An inspection truck's telescopic upright has an outer box made in two halves, and this is the right one. A box of 292 x 322 mm slides inside it on corner pads that bear over 110 mm, with 10 mm of room all round; its upper end lies 80 mm below the outer box's top when closed and travels 2,100 mm down. Sideways bending on the whole box reaches 52 kN m. A 2 mm sheet cover lies on the side, held by M4 screws 60 mm from the centreline toward the truck, at 90, 590, 1,090, 1,590, 2,020 and 2,440 mm below the top; ten halves are needed a year.

Weight up here loads the whole arm, so I look for the thinnest wall that holds. The sliding box sets the inside at 312 x 342 mm. With 4 mm of S355, 52 kN m gives 96 MPa.

Yield is far off, but the 310 mm flat of the side wall would buckle at about 124 MPa. That is the real limit, and it needs a load test.

The channel is 2,790 mm long. At full stroke 610 mm of the inner box remain inside, and the pads' centres are 500 mm apart. It is laser-cut and press-bent, with 20 mm outer corners that stay whole for the pads.

The cover's screws are tapped straight into the wall. A 6 mm screw passes 2 mm of cover and ends flush inside, where the next stage slides.

CAD program (CadQuery, mm):

```python
"""Mast channel right, lying along x: x = 0 is the upright's top, x runs down it, and -z is toward the truck.

MAST_TOP and MAST_SCREW_Z are heights from the pin on which the upright hangs.
"""

import cadquery as cq

MAST_TOP = 1990
width, depth, wall, mouth = 320, 350, 4, 2790
CORNER_R = 20
MAST_SCREW_X = -60
MAST_SCREW_Z = (-450, -30, 400, 900, 1400, 1900)

y, z = width / 2, depth / 2
inner_r = CORNER_R - wall

result = (
    cq.Workplane("YZ")
    .moveTo(0, -z)
    .lineTo(y - CORNER_R, -z)
    .tangentArcPoint((CORNER_R, CORNER_R))
    .lineTo(y, z - CORNER_R)
    .tangentArcPoint((-CORNER_R, CORNER_R))
    .lineTo(0, z)
    .lineTo(0, z - wall)
    .lineTo(y - CORNER_R, z - wall)
    .tangentArcPoint((inner_r, -inner_r))
    .lineTo(y - wall, CORNER_R - z)
    .tangentArcPoint((-inner_r, -inner_r))
    .lineTo(0, wall - z)
    .close()
    .extrude(mouth)
    .copyWorkplane(cq.Workplane("XZ"))
    .pushPoints([(MAST_TOP - h, MAST_SCREW_X) for h in MAST_SCREW_Z])
    .circle(4 / 2)
    .cutBlind(-width)
)
```
